An absolute multi-turn encoder has to read the angle of a tugger's steering pivot, which swings 90° each way. On the pivot sits an aluminium ring gear with 104 teeth of module 1.5, 7 mm wide. The encoder's shaft hangs down parallel to the pivot's axis at 102 mm from it; it is 8 mm thick, has a flat 0.5 mm deep, and ends 3 mm above the ring's underside. This part connects the two. A plate lies level with the ring's underside, and another 21 mm above it. The only load is the encoder's drag, there is no lubrication, and the encoder comes off for repair. 300 a year.

A distance of 102 mm and a ring of 104 teeth leave 32 teeth: 1.5 × (104 + 32) / 2 = 102. The encoder turns 3.25 times as far as the pivot: 585° over the whole swing, which takes a multi-turn one.

The load is almost nothing but the mesh runs dry, so I choose acetal, which runs on aluminium without grease. It is turned and hobbed, as a few hundred a year don't earn a mould. The teeth are thinned slightly for backlash.

The toothed part is 7 mm wide. A 24 mm hub brings the height to 18 mm, which fits the 21 mm between the plates with room at both ends. The hub gives the thin shaft a long seat, and holds an M4 set screw 12.5 mm up, clear of the teeth, that presses on the flat. There are 8 mm of plastic between hub and bore for its thread. A chamfer at the top of the bore leads the shaft in.

The model, in CadQuery:

```python
"""Sensor gear; z = 0 is its underside, which sits 1 mm above the ring's."""

from math import acos, cos, radians, sin, tan
import cadquery as cq

BACKLASH = 0.15
RING_MODULE = 1.5
SENSOR_TEETH = 32
RING_W = 7
ENCODER_SHAFT = 8
SENSOR_HUB, SENSOR_H = 24, 18
LEAD_IN = 0.5  # chamfer at the mouth of a seat


def gear_outline(module, teeth):
    """Involute teeth of 20 degrees, the first on +x."""
    pitch, pressure = module * teeth / 2, radians(20)
    base, tip, root = pitch * cos(pressure), pitch + module, pitch - 1.25 * module
    half = radians(90 / teeth) - BACKLASH / 2 / pitch + tan(pressure) - pressure

    def flank(r, tooth, side):
        roll = acos(min(base / r, 1))
        angle = radians(360 * tooth / teeth) + side * (half - tan(roll) + roll)
        return r * cos(angle), r * sin(angle)

    outline = cq.Workplane("XY").moveTo(*flank(root, 0, -1))
    for k in range(teeth):
        outline = (
            outline.threePointArc(flank(pitch, k, -1), flank(tip, k, -1))
            .radiusArc(flank(tip, k, 1), -tip)
            .threePointArc(flank(pitch, k, 1), flank(root, k, 1))
            .radiusArc(flank(root, k + 1, -1), -root)
        )
    return outline.close()


SENSOR_SCREW_Z = (RING_W + SENSOR_H) / 2

hub = cq.Workplane("XY").circle(SENSOR_HUB / 2).extrude(SENSOR_H)
screw = cq.Workplane("YZ", origin=(0, 0, SENSOR_SCREW_Z)).circle(4 / 2).extrude(SENSOR_HUB)  # M4

gear = (
    gear_outline(RING_MODULE, SENSOR_TEETH)
    .extrude(RING_W)
    .union(hub)
    .faces(">Z")
    .workplane(origin=(0, 0, SENSOR_H))
    .hole(ENCODER_SHAFT)
    .faces(">Z")
    .edges(cq.selectors.RadiusNthSelector(0))
    .chamfer(LEAD_IN)
    .cut(screw)
)

result = gear
```
